- A vacuum chamber liner has one blind hole in its flange edge, used only to locate it on the anodising rack. This part closes the hole for good after coating, so that it holds no water or dirt.
- Hole as machined, before anodising, measured from its mouth in the flat edge: 4 H7 (4.000 to 4.012 mm) for 5.5 mm, then 3.8 mm to a flat floor at 6 mm.
- The liner is aluminium 6061-T6.
- The outer end finishes level with the flange edge, with no measuring during assembly.
- No working load; it must stay in through handling and repeated washing.
- Room air, 20 to 80 °C; rinsed in deionised water and baked dry at 80 °C.
- Yearly need: 300.

Nothing pulls on the plug, so a plain press fit is enough, with no thread or glue to hold water. The diameter is 4.025 js7, or 4.019 to 4.031 mm, which is 0.007 to 0.031 mm tight in the hole. That holds only for a bare hole, so the rack's pin or a mask must keep the anodising bath out of it: the oxide grows 0.025 mm a side and would make the fit 0.057 to 0.081 mm tight. I use 6061-T6 like the flange: both grow alike, so the bake doesn't loosen the fit.

The plug is 6 mm long, the same as the hole. It is pressed until it meets the floor, and is then level with the edge.

The last 1.2 mm tapers at 15° a side to 3.4 mm. This starts the plug squarely, and it is down to 3.65 mm where the hole narrows to 3.8, so it doesn't jam there. The outer edge has a 0.2 mm chamfer.

It is turned and parted off from bar in one chucking; a second skims the outer face clean.

The model, in build123d:

```python
"""Rack plug. Its outer face lies on z = 0."""

from build123d import *

RACK_D = 4
PLUG_L = 6  # it lies flush when it meets the hole's floor
PLUG_D = RACK_D + 0.025
PLUG_LEAD, PLUG_LEAD_ANGLE = 1.2, 15
PLUG_BREAK = 0.2

with BuildPart() as plug:
    Cylinder(PLUG_D / 2, PLUG_L - PLUG_LEAD, align=(Align.CENTER, Align.CENTER, Align.MIN))
    extrude(plug.faces().sort_by(Axis.Z)[-1], PLUG_LEAD, taper=PLUG_LEAD_ANGLE)
    chamfer(plug.edges().sort_by(Axis.Z)[0], PLUG_BREAK)

result = plug.part
```
